- Holds 10 litres of spray liquid under a drone and carries its battery: 200 x 150 x 110 mm, 4.3 kg, strapped on top.
- Datum: floor, craft's centre; nose toward -y.
- Hangs from four lugs, 15 mm wide, with undersides at z = 231. Upright M5 bolts at x ±132, y ±66; the spacers' noses are 9 mm. Lugs and leg clamps take up the room outside x ±124 above z = 231; just below it the clamps reach in to x ±144.
- Filler neck: 108.4 mm spigot at y = -221, z = 299, tilted 10 degrees forward. Outlet neck: 20 mm spigot, downward, at y = -22. Both are welded on.
- M3 points: pump at x ±35, (y, z) = (67, 156) and (107, 176); radar at x ±20, (-201, 200) and x ±31, (-178, 162).
- The outlet fittings hang 71 mm below the tank; 50 mm must stay clear.
- 140 N of liquid and battery, 3 g on landing. Farm chemicals, sun. 3,000 a year.

A closed hollow body of 10 litres at 3,000 a year is a blow moulding, and HDPE resists farm chemicals and welds to the necks. The nominal wall is 2.4 mm, with 6 mm radii on the main edges so that it thins less there.

The lugs pull on four points. There the mould pinches both walls into a solid flange, 3.6 mm thick, with 10 mm holes for the spacers. Recesses above make room for the lugs.

The top is sunk 22 mm into a bay, 180 x 228 mm at its floor, which keeps the battery from sliding off. A 46 x 4 mm slot on each side takes the strap that holds it still.

The M3 inserts sit in blind pockets with the wall blown round them, so no screw can start a leak. The underside lies at z = 134, which leaves 63 mm under the outlet fittings.

The rim round the bay stretches most: the bay's floor meets the mould first, and the rim is then blown into a channel 17 mm wide at the sides and 22 mm deep. I estimate 0.7 mm at its thinnest, so first shots must be cut open there. The volume is to be checked by filling.

CAD program (CadQuery, mm):

```python
"""Tank."""

import math
import cadquery as cq

LEG_Y = 66
TANK_WALL, TANK_EDGE, LEDGE_Z, KEEL_Z, TANK_BOLT_X = 2.4, 6, 231, 134, 132
FLANGE_Z = LEDGE_Z - 1.5 * TANK_WALL
NOSE_R, NOSE_FLARE, FILLER_Y, FILLER_Z, FILLER_TILT, FILLER_HOLE = 66, 17, -221, 299, 10, 108.4
BAY_X, BAY_FRONT, BAY_REAR, BAY_FLOOR, RADAR_Y = 90, -118, 114, 270, -199
CHIN, KEEL_FRONT, KEEL_REAR, STERN = (-185, 171), (-155, KEEL_Z), (22, KEEL_Z), (150, 198)  # y and z
RADAR_SPOT, CHIN_SPOT = (20, 26), (31, 11)
PUMP_X = 35
PUMP_ROWS = (50, 95)
MOUNT_D = 5
MOUNT_L = 7
STRAP_X, STRAP_L, STRAP_W, STRAP_BAR_H = 129.5, 46, 4, 10
OUTLET_Y = -22
OUTLET_HOLE = 20
FLANGE_HOLE = 10


def polar(r, degrees):
    return r * math.cos(math.radians(degrees)), r * math.sin(math.radians(degrees))


FILLER = cq.Plane((0, FILLER_Y, FILLER_Z), (1, 0, 0), (0, *polar(1, 90 + FILLER_TILT)))


def underside(a, b):
    """The tank's face that runs from one (y, z) point to another: its origin at the first, its y toward the second, its normal outward."""
    along = (cq.Vector(0, *b) - cq.Vector(0, *a)).normalized()
    return cq.Location(cq.Plane((0, *a), (-1, 0, 0), cq.Vector(-1, 0, 0).cross(along)))


RADAR_FACE = (RADAR_Y - 4, 226), (RADAR_Y, 180)
MOUNTS = [face * cq.Location((side * x, y, 0)) for face, x, y in ((underside(*RADAR_FACE), *RADAR_SPOT), (underside(CHIN, KEEL_FRONT), *CHIN_SPOT),
                                                                  *((underside(KEEL_REAR, STERN), PUMP_X, y) for y in PUMP_ROWS)) for side in (1, -1)]


def level(z):
    return (0, 0, z), (1, 0, z), (0, 1, z)


def across(a, b):
    """The facet through two (y, z) points that runs across the tank."""
    return (0, *a), (1, *a), (0, *b)


def lengthwise(a, b):
    """The facet through two (x, z) points that runs along the tank."""
    return (a[0], 0, a[1]), (a[0], 1, a[1]), (b[0], 0, b[1])


def faceted(inside, facets, radius, inset, blank=None, mirrored=True):
    """A block bounded by facets, each through three corners, with round edges and all faces moved inward."""
    core = blank or cq.Workplane(origin=(0, 0, 250)).box(900, 900, 900)
    for side in (1, -1)[:1 + mirrored]:
        for corners in facets:
            a, b, c = (cq.Vector(side * x, y, z) for x, y, z in corners)
            normal = (b - a).cross(c - a).normalized()
            normal = normal * math.copysign(1, normal.dot(a - cq.Vector(*inside)))
            if side > 0 or abs(normal.x) > 0.001:
                outside = cq.Workplane(cq.Plane(a - normal * radius, normal=normal)).rect(4000, 4000).extrude(2000)
                core = core.cut(outside)
    # The outer skin of the thickened core, filled
    skins = core.solids().val().shell([], radius - inset).Shells()
    return cq.Workplane(obj=cq.Solid.makeSolid(max(skins, key=lambda skin: skin.Area())))


def nose_blank():
    r = NOSE_R - TANK_EDGE
    x, y = polar(r, -NOSE_FLARE)
    wide = x + 130 * math.tan(math.radians(NOSE_FLARE))
    return (
        cq.Workplane(FILLER)
        .workplane(offset=-TANK_EDGE)
        .moveTo(-x, y)
        .threePointArc((0, -r), (x, y))
        .lineTo(wide, y + 130)
        .lineTo(-wide, y + 130)
        .close()
        .extrude(-200)
    )


def scallop(inset):
    """Room for a clamp in the +x side, on the plane of the ledge."""
    cone = cq.Solid.makeCone(30 + inset, 32 + inset, 90, cq.Vector(150, 0, LEDGE_Z - inset))
    return cq.Workplane(obj=cone).faces("<Z").edges().fillet(2 + inset)


def mount_boss(inset):
    """The room of a blind insert; the wall is blown round it unbroken, and inside it runs out in a flare."""
    r, top = MOUNT_D / 2 + inset, -MOUNT_L - inset
    boss = cq.Workplane(origin=(0, 0, 0.5)).circle(r).extrude(top - 0.5)
    if inset:
        boss = boss.faces("<Z").edges().fillet(inset + 0.4)
        flare = cq.Solid.makeCone(r + 1, r - 0.3, 1.3, cq.Vector(0, 0, 0.3 - inset), cq.Vector(0, 0, -1))
        boss = boss.union(cq.Workplane(obj=flare))
    return boss


def tank_form(inset):
    """The tank as a solid, all its faces moved inward."""
    belt_front, belt_low, belt_rear, chin, keel_front = (133, -160, LEDGE_Z), (132, -158, 201), (133, 148, LEDGE_Z), (69, *CHIN), (56, *KEEL_FRONT)
    cheek, rear_slope = (66, *CHIN), across(KEEL_REAR, STERN)
    belly = faceted((0, 0, 200), [
        level(KEEL_Z), lengthwise((132, 201), (58, KEEL_Z)), across(CHIN, KEEL_FRONT), (belt_low, chin, keel_front), rear_slope,
        level(292), lengthwise((133, LEDGE_Z), (132, 201)), lengthwise((133, LEDGE_Z), (112, 292)),
        (belt_front, belt_low, (75, -186, LEDGE_Z)), (belt_front, (110, -123, 289), (78, -179, 248)),
        (belt_rear, (132, 147, 201), (57, 196, LEDGE_Z)), (belt_rear, (110, 131, 285), (57, 196, LEDGE_Z)), across((204, LEDGE_Z), (178, 292))], TANK_EDGE, inset)
    rim = [level(204), lengthwise((141.5, LEDGE_Z), (141, 213)), lengthwise((141, 217), (132, 206)), ((141.5, -120, LEDGE_Z), (141, -120, 213), (126, -141, LEDGE_Z)),
           ((141.5, 104, LEDGE_Z), (141, 104, 213), (128, 143, LEDGE_Z)), across((-143, LEDGE_Z), (-142, 213)), across((146, LEDGE_Z), (145, 213))]
    ledge = faceted((0, 0, 222), [*rim, level(LEDGE_Z)], 5, inset)
    cove = faceted((0, 0, 222), [*rim, level(242), lengthwise((136, LEDGE_Z), (127, 238))], 5, inset)
    tail = faceted((0, 160, 250), [
        level(298), lengthwise((56, LEDGE_Z), (54.5, 288)), lengthwise((56, 286), (45, 298)), across((100, 200), (100, 300)), across((186, 298), (209, 250)), across((210, LEDGE_Z), (209, 250)),
        rear_slope], TANK_EDGE, inset)
    nose = faceted((0, -200, 250), [across((-280, 245), CHIN), (cheek, (45, -165, 155), (84, -150, 200)), level(160), across((-108, 200), (-108, 300)), across((-158, 310), (-118, 299)),
                                    (cheek, (84, -172, 250), (67, -232, 240))], TANK_EDGE, inset, nose_blank())
    scoop = faceted((120, -180, 310), [lengthwise((67, 275), (63, 305)), ((66, -232, 273), (82, -172, 250), (66, -140, 288)), level(350),
                                       lengthwise((200, 0), (200, 1)), across((-300, 0), (-300, 1)), across((-60, 0), (-60, 1))], 3, -inset, mirrored=False)
    nose = nose.cut(scoop).cut(scoop.mirror("YZ"))
    # Battery bay with two grooves, a way for the strap and one for the lead
    hollows = [faceted((0, 0, 290), [level(BAY_FLOOR), level(340), lengthwise((BAY_X, BAY_FLOOR), (BAY_X + 5, 292)), across((BAY_FRONT + 4, BAY_FLOOR), (BAY_FRONT, 292)),
                                     across((BAY_REAR, BAY_FLOOR), (BAY_REAR + 5, 292))], 8, -inset),
               faceted((0, 150, 300), [level(286), level(340), lengthwise((13, 286), (22, 298)), across((100, 0), (100, 1)), across((230, 0), (230, 1))], 4, -inset)]
    # Recess for a radar under the nose
    hollows.append(faceted((0, -220, 200), [level(150), across(*RADAR_FACE), across((RADAR_Y, 226), (-266, 234)), across((-300, 0), (-300, 1)),
                                            ((50, RADAR_Y, 180), (38, RADAR_Y, 226), (24, -266, 234))], 4, -inset))
    sides = [faceted((35, 0, 275), [level(BAY_FLOOR - 10), level(290), lengthwise((23, BAY_FLOOR - 10), (20, BAY_FLOOR)), lengthwise((47, BAY_FLOOR - 10), (50, BAY_FLOOR)),
                                    across((-88, BAY_FLOOR - 10), (-92, BAY_FLOOR)), across((66, BAY_FLOOR - 10), (70, BAY_FLOOR))], 4, -inset, mirrored=False),
             faceted((110, -50, 300), [level(285), level(340), lengthwise((66, 275), (62, 305)), lengthwise((160, 0), (160, 1)), across((-165, 0), (-165, 1)), across((16, 285), (26, 292))], 3, -inset, mirrored=False),
             faceted((140, 0, 260), [level(LEDGE_Z), level(340), lengthwise((125, LEDGE_Z), (120, 292)), lengthwise((170, 0), (170, 1)), across((-LEG_Y, 0), (-LEG_Y, 1)),
                                     across((LEG_Y, 0), (LEG_Y, 1))], 2, -inset, mirrored=False),
             *[scallop(inset).translate((0, y, 0)) for y in (-LEG_Y, LEG_Y)]]
    # Under the bolts the two walls are pinched into a solid flange; the battery's strap goes through a slot and round a hollow bar
    for y, half, x, z in ((-LEG_Y, 11, 123, FLANGE_Z), (LEG_Y, 11, 123, FLANGE_Z), (0, STRAP_L / 2 + 2, STRAP_X - STRAP_W / 2 - 0.5, LEDGE_Z - STRAP_BAR_H)):
        sides.append(faceted((140, y, 210), [level(z), level(150), lengthwise((x, z), (x - 1, 200)), lengthwise((170, 0), (170, 1)),
                                             across((y - half, z), (y - half - 2, 200)), across((y + half, z), (y + half + 2, 200))], 1, -inset, mirrored=False))
    slot = cq.Sketch().rect(STRAP_W + 2 * inset, STRAP_L + 2 * inset).vertices().fillet(1.5 + inset)
    sides.append(
        cq.Workplane(cq.Plane((STRAP_X, 0, LEDGE_Z + 1), (1, 0, 0), (0, 0, -1)))
        .placeSketch(slot)
        .extrude(STRAP_BAR_H + 2, taper=2)
    )
    tank = belly.union(ledge).union(cove).union(tail).union(nose)
    for hollow in hollows:
        tank = tank.cut(hollow)
    for hollow in sides:
        tank = tank.cut(hollow).cut(hollow.mirror("YZ"))
    boss = mount_boss(inset).solids().val()
    for mount in MOUNTS:
        tank = tank.cut(cq.Workplane(obj=boss.moved(mount)))
    return tank


def make_tank():
    filler = cq.Workplane(FILLER).workplane(offset=1).circle(FILLER_HOLE / 2).extrude(-TANK_WALL - 2)
    outlet = cq.Workplane(origin=(0, OUTLET_Y, KEEL_Z - 1)).circle(OUTLET_HOLE / 2).extrude(TANK_WALL + 2)
    bolts = (
        cq.Workplane(origin=(0, 0, FLANGE_Z - 1))
        .rarray(2 * TANK_BOLT_X, 2 * LEG_Y, 2, 2)
        .circle(FLANGE_HOLE / 2)
        .extrude(LEDGE_Z - FLANGE_Z + 2)
    )
    return tank_form(0).cut(tank_form(TANK_WALL)).cut(filler).cut(outlet).cut(bolts)


result = make_tank()
```
